In each pole of a 160 A contactor, a live support links the blowout coil to the renewable fixed contact and leads the arc away upward.
- Datum: y down from the blowout core's axis, z forward from the base's floor. The core's axis is at z 43.
- Base: guide ribs 16.2 mm apart; M6 bolts from behind at y -3.5 and 12.
- Coil: 34 mm outside diameter round the core; its 8 x 5 mm end is brazed on at y 23.5, z 17.6.
- Spacer tube: 14 mm diameter, axis at y -21.2, z 21.8, brazed on.
- Fixed contact: an angle seated on planes z 66 and y 27.5. Its M6 bolt, at z 50.5, is turned from below only.
- The moving finger presses back with 19 N at y -0.8.
- Alternating flux runs through the core; no closed turn may surround it.
- 36,000 a year.

One strip can be the foot, the contact's support and the arc horn, so I bend the carrier from 16 x 4 mm copper bar. That section carries 160 / 64 = 2.5 A/mm². Tin goes on after brazing.

From the foot, a short lip rises to the spacer tube and is brazed to it. At the other end the leg stands up to the seat, then the bar curls over the coil as the horn. Its inner radius of 19 mm leaves 2 mm of air round the coil, so no turn is shorted.

The horn stops about 6 mm short of the spacer tube. If they touched, foot, leg, horn and tube would form a closed turn round the core, and the alternating flux would drive a current in it.

The foot is tapped M6 twice. The leg has an 8.7 mm hole for a clinch nut, since nobody can hold a loose nut there. Across that hole the finger's force gives 19 x 26.3 / (7.3 x 4² / 6) = 26 N/mm², low enough for copper softened by brazing.

The part in FreeCAD (millimetres):

```python
"""Carrier. Copper bar: lip, foot, leg, contact seat, and the arc horn, which ends in the air so that no turn closes round the core.

Y runs down and Z forward as in the brief, but from another origin: here the core's axis is at y -55, z 48, and the base's floor at z 5."""

import FreeCAD as App
import Part
from FreeCAD import Vector
from math import cos, radians, sin, sqrt

BASE_FLOOR = 5
BLOWOUT = Vector(-55, 48, 0)
TUBE = BLOWOUT + App.Rotation(Vector(0, 0, 1), 225).multVec(Vector(30, 0, 0))
TUBE_D = 14
CARRIER_W = 16
CARRIER_T = 4
CARRIER_BEND = 6
HORN_R, HORN_ARC, LIP_Y, LEG_Y = 21, 110, -69, -29.5  # middle line of the carrier
FOOT_BOLTS = (-58.5, -43)
CONTACT_BOLT_Z = 55.5
FOOT_Z, SEAT_Z = BASE_FLOOR + CARRIER_T / 2, BLOWOUT.y + HORN_R
LIP_TOP = TUBE.y - sqrt((TUBE_D / 2) ** 2 - (LIP_Y - CARRIER_T / 2 - TUBE.x) ** 2)
CLINCH_HOLE = 8.7  # for a self-clinching nut M6


def bar_side(offset):
    """Edges, start and end of one side of the bar, at an offset outwards from the middle line."""
    turns = (  # centre y, centre z, radius, start angle, arc
        (LIP_Y + CARRIER_BEND, FOOT_Z + CARRIER_BEND, CARRIER_BEND, 180, 90),
        (LEG_Y - CARRIER_BEND, FOOT_Z + CARRIER_BEND, CARRIER_BEND, 270, 90),
        (LEG_Y - CARRIER_BEND, SEAT_Z - CARRIER_BEND, CARRIER_BEND, 0, 90),
        (BLOWOUT.x, BLOWOUT.y, HORN_R, 90, HORN_ARC),
    )
    start = end = Vector(-CARRIER_W / 2, LIP_Y - offset, LIP_TOP)
    edges = []
    for y, z, radius, angle, arc in turns:
        r = radius + offset
        a, b, c = [
            Vector(-CARRIER_W / 2, y + r * cos(radians(t)), z + r * sin(radians(t)))
            for t in (angle, angle + arc / 2, angle + arc)
        ]
        edges += [Part.LineSegment(end, a).toShape(), Part.Arc(a, b, c).toShape()]
        end = c
    return edges, start, end


outer, outer_start, outer_end = bar_side(CARRIER_T / 2)
inner, inner_start, inner_end = bar_side(-CARRIER_T / 2)
horn_end = Part.LineSegment(outer_end, inner_end).toShape()
lip_end = Part.LineSegment(inner_start, outer_start).toShape()
outline = Part.Wire(outer + [horn_end] + inner[::-1] + [lip_end])
carrier = Part.Face(outline).extrude(Vector(CARRIER_W, 0, 0))

holes = [Part.makeCylinder(3, CARRIER_T, Vector(0, y, BASE_FLOOR)) for y in FOOT_BOLTS]  # M6
holes.append(
    Part.makeCylinder(CLINCH_HOLE / 2, CARRIER_T, Vector(0, LEG_Y - CARRIER_T / 2, CONTACT_BOLT_Z), Vector(0, 1, 0))
)
carrier = carrier.cut(holes)

result = carrier
Part.show(result)
```
